A carriage on a gantry carries three inductive switches in a row, 200 mm apart. Near each end of travel they need a target on the edge of the steel rail bed. 40 a year.

Count from the point where the carriage touches its end buffer. The middle switch must see the target from 20 mm before that point, and the leading one 200 mm earlier. Both must go on seeing it while the buffer is crushed by up to 15 mm. The switches are 12 mm across and sense steel up to 4 mm away. Their faces pass 12 mm from the bed's edge, and the bed itself mustn't trigger them. M5 screws go into that edge. Oil mist, no load.

The needed length adds up: 200 mm between switches, 20 mm before the buffer and 15 mm of crush make 235, so the bar is 240 mm long.

Inductive switches want plain steel. I saw it from S235 flat bar, 20 × 10 mm, and blacken it against the damp. At 10 mm thick it leaves a 2 mm gap to the switches, half their range, while the bare bed at 12 mm stays out of sight. The 20 mm width covers a 12 mm switch with 4 mm to spare on each side.

Two M5 screws sit 15 mm from the ends. Their heads are sunk 1 mm below the face, so nothing stands in the gap and the switch still sees steel as it passes.

The model, in build123d:

```python
"""Long dog."""

import math
from collections import namedtuple
from build123d import *

lead_in = 0.5
long_dog_l = 240
dog_w = 20
dog_t = 10
dog_edge = 15
CLEARANCE = {4: 4.5, 5: 5.5, 6: 6.6, 8: 9, 12: 13.5, 16: 17.5}  # ISO 273
COUNTERBORE = {5: 10, 6: 11, 8: 15, 12: 20, 16: 26}  # DIN 974
drill_point = 118
UP = (0, 0, 1)
ON, UNDER = (Align.CENTER, Align.CENTER, Align.MIN), (Align.CENTER, Align.CENTER, Align.MAX)
Holes = namedtuple("Holes", "spots face d depth thread pitch thread_depth seat reamed blind", defaults=(0, 0, 0, None, False, False))


def sunk(size, depth, spots, seat=None):
    return Holes(spots, UP, CLEARANCE[size], depth, seat=(COUNTERBORE[size], seat or size + 1))


def pair(span, middle=0):
    return middle - span / 2, middle + span / 2


def grid(xs, ys, zs):
    """Every point with these coordinates; a single number stands for itself."""
    xs, ys, zs = ([v] if isinstance(v, (int, float)) else v for v in (xs, ys, zs))
    return [(x, y, z) for x in xs for y in ys for z in zs]


def dog_holes(length):
    return {"screws": sunk(5, dog_t, grid(pair(length - 2 * dog_edge), 0, dog_t))}


def mouths(holes, sink=0):
    return [Plane(spot, z_dir=holes.face).offset(-sink).location for spot in holes.spots]


def drill(*sets):
    """Cuts sets of holes into the part that is being built."""
    for holes in sets:
        with Locations(*mouths(holes)):
            Cylinder(holes.d / 2, holes.depth, align=UNDER, mode=Mode.SUBTRACT)
            if holes.thread:
                Cylinder(holes.thread / 2, holes.thread_depth, align=UNDER, mode=Mode.SUBTRACT)
            if holes.seat:
                Cylinder(holes.seat[0] / 2, holes.seat[1], align=UNDER, mode=Mode.SUBTRACT)
            if holes.reamed:
                Cone(holes.d / 2, holes.d / 2 + lead_in, lead_in, align=UNDER, mode=Mode.SUBTRACT)
        if holes.blind:
            with Locations(*mouths(holes, holes.depth)):
                Cone(0, holes.d / 2, holes.d / 2 / math.tan(math.radians(drill_point / 2)), align=UNDER, mode=Mode.SUBTRACT)


length = long_dog_l

with BuildPart() as dog:
    Box(length, dog_w, dog_t, align=ON)
    drill(*dog_holes(length).values())

result = dog.part
```
